Between the propeller of a toy quadcopter and the spinner that clamps it sits this part, which carries the shaft's torque, up to 0.08 N m, into the propeller and lets the owner change blades without tools. From the propeller's top face, six blind holes 2.5 mm wide and 7.5 mm deep lie on a radius of 4.3 mm, the 3 mm shaft comes up through the middle with a loose 1.5 x 10 mm pin across it at 2.4 mm, and the spinner's 6 mm boss presses down at 5 mm. The spinner leaves a diameter of 11.5 mm up to 3.2 mm and 10.4 mm above 3.8 mm, where an O-ring of 8 x 1.5 mm is to be squeezed against it; 240,000 are needed yearly.

The collar joins a steel pin to a soft propeller, and it comes off and on often. Acetal is tough and slippery enough, and it moulds to size.

Two pegs, 2.3 mm across and 3 mm long, enter opposite holes of the six. At 0.08 N m each carries 80 / (2 × 4.3) = 9.3 N, or about 2 MPa in shear.

The pin is pushed in from the side, along a slot 1.65 mm wide that is open at the top so that the mould can form it. The slot runs at right angles to the line of the pegs, which keeps it clear of their roots. Almost 0.5 mm is left under the pin. The spinner's force therefore goes through the collar into the propeller and does not end on the pin.

The body is 11 mm across, so the pin's ends do not stick out of the slot. Above 3.3 mm it steps down to 8 mm, a seat for the O-ring.

The model, in FreeCAD:

```python
"""Drive collar. The propeller's top face lies at z = 37, and the spinner is above."""

from math import radians, tan

import FreeCAD as App
import Part
from FreeCAD import Vector

HUB_Z = (27, 37)
HUB_HOLES = (4.3, 2.5, 6)  # circle radius, diameter, count; they core the hub and take the collar's pegs
COLLAR_D, COLLAR_STEP, COLLAR_TOP, COLLAR_BORE = 11, 40.3, 42, 3.2
RING_BORE = 8
PIN_Z = 39.4
PIN_HOLE_D, PIN_ROOM = 1.6, 0.4  # in the shaft, and under the pin in the collar


def bosses(places, d, root, tip, draft=0.6):
    """Round bosses or core pins from root to tip, d across at the tip."""
    big = d / 2 + abs(tip - root) * tan(radians(draft))
    low, high = (big, d / 2) if tip > root else (d / 2, big)
    return [Part.makeCone(low, high, abs(tip - root), Vector(x, y, min(root, tip))) for x, y in places]


circle, hole, _ = HUB_HOLES
collar = bosses([(0, 0)], COLLAR_D, HUB_Z[1], COLLAR_STEP)[0]
ring = Part.makeCylinder(RING_BORE / 2, COLLAR_TOP - COLLAR_STEP, Vector(0, 0, COLLAR_STEP))
pegs = bosses([(0, circle), (0, -circle)], hole - 0.2, HUB_Z[1], HUB_Z[1] - 3)
collar = collar.multiFuse([ring] + pegs).removeSplitter()
collar = collar.cut(Part.makeCylinder(COLLAR_BORE / 2, COLLAR_TOP - HUB_Z[1], Vector(0, 0, HUB_Z[1])))

# the cross pin lies in this slot
r = (PIN_HOLE_D + 0.05) / 2
x, bottom, top = -COLLAR_D, PIN_Z - PIN_ROOM, COLLAR_TOP + 1
slot = Part.Wire([
    Part.Arc(Vector(x, -r, bottom), Vector(x, 0, bottom - r), Vector(x, r, bottom)).toShape(),
    Part.LineSegment(Vector(x, r, bottom), Vector(x, r, top)).toShape(),
    Part.LineSegment(Vector(x, r, top), Vector(x, -r, top)).toShape(),
    Part.LineSegment(Vector(x, -r, top), Vector(x, -r, bottom)).toShape(),
])
collar = collar.cut(Part.Face(slot).extrude(Vector(2 * COLLAR_D, 0, 0)))

result = collar.removeSplitter()
Part.show(result)
```
